This is the moving root of a drone's folding compass mast. Origin on the pivot, Z up the mast, which folds 90 degrees toward +X.

- An M3 screw along Y is the pivot. A spring clamps the joint with 350 N.
- The fixed foot has an ear on the +Y side of the centre plane, 9 mm wide, with its top 7 mm above the pivot. Below the mast, a flat step lies 4.5 mm under the pivot and must stop it upright and folded.
- A locking collar with an M8 x 1 thread, 7.5 mm high, runs on this piece. Screwed down, it rests on the foot's ear; raised 2.5 mm, it frees the fold.
- The mast's rod is 4 mm in diameter, bonded in, with its end 10 mm above the pivot.

The whole mast weighs about 40 g. We build 300 a year.

Thread, neck and rod hole share one axis, so I turn them from 6061 bar and then mill the ear.

The ear is 9 mm wide and 3.5 mm thick, on the -Y side beside the foot's. Its end lies 4.5 mm below the pivot and so does its +X side when folded, so both land on the step. The corner between them is rounded to 4.5 mm and rolls past the step. The opposite corner stays square and blocks the mast from tipping backward.

The full stem starts 9 mm above the pivot. The foot's upper corner is √(4.5² + 7²) = 8.3 mm from the pivot, so the stem clears it in the swing. Below the stem a halved neck, 6.6 mm in diameter, lets the collar run down to its seat at 7 mm.

The M8 x 1 thread goes up to 18 mm. A 4.1 mm hole, 8 mm deep, takes the rod with 0.05 mm of glue all round.

The model, in FreeCAD:

```python
"""Mast stud. About its pivot. The ear's square corners stop it upright and folded; the collar runs on its threaded stem."""

import FreeCAD as App
import Part
from FreeCAD import Vector
import math

M3_CLEAR = 3.2
LEAD_IN = 0.3
GLUE_GAP = 0.1
EAR_W = 9
EAR_T = 3.5
EAR_PLAY = 0.3
STUD_D = 8
STUD_H = 18
STUD_EDGE = 0.7
STUD_NECK_D, STUD_SHOULDER, COLLAR_SEAT = 6.6, 9, 7  # the shoulder clears the corner of the foot's ear
ROD_D = 4
ROD_SEAT = 8

ear_top = COLLAR_SEAT - EAR_PLAY

stud = Part.makeCylinder(STUD_D / 2, STUD_H - STUD_SHOULDER, Vector(0, 0, STUD_SHOULDER))
stud = stud.makeChamfer(STUD_EDGE, [e for e in stud.Edges if abs(e.CenterOfMass.z - STUD_H) < 1e-6])

# thread relief, halved like the ear
neck = Part.makeCylinder(STUD_NECK_D / 2, STUD_SHOULDER - ear_top, Vector(0, 0, ear_top), Vector(0, 0, 1), 180)
neck = neck.rotated(Vector(0, 0, 0), Vector(0, 0, 1), 180)

r = EAR_W / 2
corner = Part.Arc(
    Vector(0, 0, -r),
    Vector(r * math.sqrt(0.5), 0, -r * math.sqrt(0.5)),
    Vector(r, 0, 0),
).toShape()
sides = Part.makePolygon([
    Vector(r, 0, 0),
    Vector(r, 0, ear_top),
    Vector(-r, 0, ear_top),
    Vector(-r, 0, -r),
    Vector(0, 0, -r),
])
ear = Part.Face(Part.Wire([corner] + sides.Edges)).extrude(Vector(0, -EAR_T, 0))
pivot = Part.makeCylinder(M3_CLEAR / 2, EAR_T + 2, Vector(0, 1, 0), Vector(0, -1, 0))
ear = ear.cut(pivot)

stud = stud.fuse(neck).fuse(ear).removeSplitter()

rod_r = (ROD_D + GLUE_GAP) / 2
stud = stud.cut(Part.makeCylinder(rod_r, ROD_SEAT, Vector(0, 0, STUD_H - ROD_SEAT)))
stud = stud.cut(Part.makeCone(rod_r, rod_r + LEAD_IN, LEAD_IN, Vector(0, 0, STUD_H - LEAD_IN)))

result = stud
Part.show(result)
```
